- One of two arms that carry a robot's screen on a tilting pin.
- Datum: the pin's axis; y to the rear, z up, head level.
- Pin: 12 in diameter, with a key 4 wide and 8 long that stands 1.5 out, at 234 degrees from +y toward +z.
- Monitor plate: its rear face is at y = −96. M4 screws enter at z = 4, −28 and −58.
- Counterweight, 20 thick, on the outer face: M6 at (58, 2) and (57, −22).
- The neck's side is 3 inside the arm. A sensor, 8 in diameter, looks out of it at (47, −32). The arm must cover it through 45 degrees of looking up, and leave it when looking down.
- Load: a clutch slips at 12 N m; one arm may take it all.
- Wiped with disinfectant.
- 30 a year.

Screen, pin, weight and sensor lie in one plane, so the arm is a flat piece milled from 10 mm 6061-T6 and anodised.

A bar 28 high runs from the screen past the pin. With the 12 bore cut out, 12 N m gives 12,000 / 1,204 = 10 MPa, so the bar's strength is no worry. The key is the tighter spot: 12 N m at 6.75 is 1,780 N, on 8 × 1.5 of aluminium about 150 MPa, still below yield. The keyway is broached.

At the front a leg, 17 deep, drops to z = −68, so three M4 threads spread the screen's load over 62. At the rear the tail drops to −34. It holds both M6 threads, and its rounded lower front corner is the edge that the sensor sees come and go. Ten millimetres of thickness gives the M4 threads in the leg's edge 3 of wall each side.

CAD program (CadQuery, mm):

```python
"""Tilt arm. From the monitor plate past the pin to the counterweight; x = 0 is its middle"""

import cadquery as cq

PITCH = {3: 0.5, 4: 0.7, 5: 0.8, 6: 1, 8: 1.25}
BEARINGS = {"698": (8, 19, 6), "6801": (12, 21, 5), "6900": (10, 22, 6), "6901": (12, 24, 6), "6808": (40, 52, 7)}
WORM_SLOPE = 36
ARM_T = 10
WEIGHT_SCREWS = [(58, 2), (57, -22)]
MONITOR_Y = -135
MONITOR_DEPTH = 35
MONITOR_PLATE_T = 4
ARM_SCREW_Z = (4, -28, -58)
ARM_FOOT_Y = MONITOR_Y + MONITOR_DEPTH + MONITOR_PLATE_T


def tapped(plane, spots, d, depth):
    """Blind threads, with the tap drill's run-on."""
    thread = plane.pushPoints(spots).circle(d / 2).extrude(-depth)
    drill = plane.pushPoints(spots).circle((d - PITCH[d]) / 2).extrude(-(depth + 2 * PITCH[d]))
    return thread.union(drill)


KEY_ANGLE = 270 - WORM_SLOPE  # where the pin's keys point, from +y toward +z, when the head is level
KEY_WIDTH = 4
ARM_KEYWAY = 7.8

face, foot = cq.Workplane("YZ", origin=(-ARM_T / 2, 0, 0)), ARM_FOOT_Y

part = (
    face.polyline([(foot, 14), (foot, -68), (foot + 17, -68), (foot + 17, -14), (45, -14), (45, -34), (70, -34), (70, 14)])
    .close()
    .extrude(ARM_T)
    .edges("|X and (not <Y) and (not <Z)")
    .fillet(8)
    .edges("|X and <Z and (not <Y)")
    .fillet(5)
)

bore = face.circle(BEARINGS["6901"][0] / 2).extrude(ARM_T)
keyway = (
    face.transformed(rotate=(0, 0, KEY_ANGLE))
    .center(ARM_KEYWAY / 2, 0)
    .rect(ARM_KEYWAY, KEY_WIDTH)
    .extrude(ARM_T)
)
weight_holes = face.pushPoints(WEIGHT_SCREWS).circle(6 / 2).extrude(ARM_T)
foot_holes = tapped(cq.Workplane("XZ", origin=(0, foot, 0)), [(0, z) for z in ARM_SCREW_Z], 4, 10)

result = part.cut(bore).cut(keyway).cut(weight_holes).cut(foot_holes)
```
